A wind turbine's steel mast must be connected to the site's earth lead. This part is the terminal on the mast.

- Mast tube: 76.1 mm outside, 5 mm wall, with a 10 mm hole that locates the part. It is joined there for good, pointing straight out.
- Earth lead: a lug with an 8.4 mm hole, under an M8 × 16 bolt with a 16 mm plain washer and a spring washer, 3.6 mm thick together.
- The contact face must stay conductive through years of rain, though the mast round it is painted.
- No rain may enter the mast through it.
- -20 to 40 °C.
- 1,500 a year.

Paint or rust under the lug would break the earth connection. So the terminal is 304 stainless, which can stay bare on a painted mast and still be welded to it.

It is a plain round boss, 20 mm across, so the 16 mm washer sits wholly on its face. A pilot, 9.6 mm across and 3 mm long, drops into the mast's hole and holds the boss in place for welding.

The M8 thread is 15 mm deep; the bolt reaches 12.4 mm at most past its washers. With the drill's run-out and point the hole ends 19 mm down. The body is 22 mm long, so the hole stays blind and rain can't follow it into the mast.

Every face is round or flat about one axis, so the boss is turned, tapped and parted off the bar in one chucking.

The model, in OpenSCAD:

```openscad
// Earth boss.

$fn = 96;

PITCH = 1.25;  // M8, ISO 261 coarse
TAP_DRILL = 6.8;
DRILL_POINT = 118;  // degrees
RUN_OUT = 1.6;  // pitches drilled past a thread
MAST_PLAY = 0.4;  // in the holes that take tube and bosses for welding
EARTH_BOSS_D = 20;
EARTH_BOSS_L = 22;
EARTH_M = 8;
EARTH_TAP = 15;
EARTH_PILOT_D = 10;
EARTH_PILOT_L = 3;
CHAMFER = 0.5;

function drill_point(d, angle = DRILL_POINT) = d / 2 / tan(angle / 2);

// What a tapped hole takes away: the thread, plain at its major diameter, and the tap drill's run-out.
module tapped(d, depth, core, pitch) {
    floor_z = -depth - RUN_OUT * pitch;
    rotate_extrude()
        polygon([
            [0, 1],
            [0, floor_z - drill_point(core)],
            [core / 2, floor_z],
            [core / 2, -depth],
            [d / 2, -depth],
            [d / 2, 1]
        ]);
}

pilot = (EARTH_PILOT_D - MAST_PLAY) / 2;

difference() {
    rotate_extrude()
        polygon([
            [0, -EARTH_PILOT_L],
            [pilot, -EARTH_PILOT_L],
            [pilot, 0],
            [EARTH_BOSS_D / 2, 0],
            [EARTH_BOSS_D / 2, EARTH_BOSS_L - CHAMFER],
            [EARTH_BOSS_D / 2 - CHAMFER, EARTH_BOSS_L],
            [0, EARTH_BOSS_L]
        ]);
    translate([0, 0, EARTH_BOSS_L])
        tapped(EARTH_M, EARTH_TAP, TAP_DRILL, PITCH);
}
```
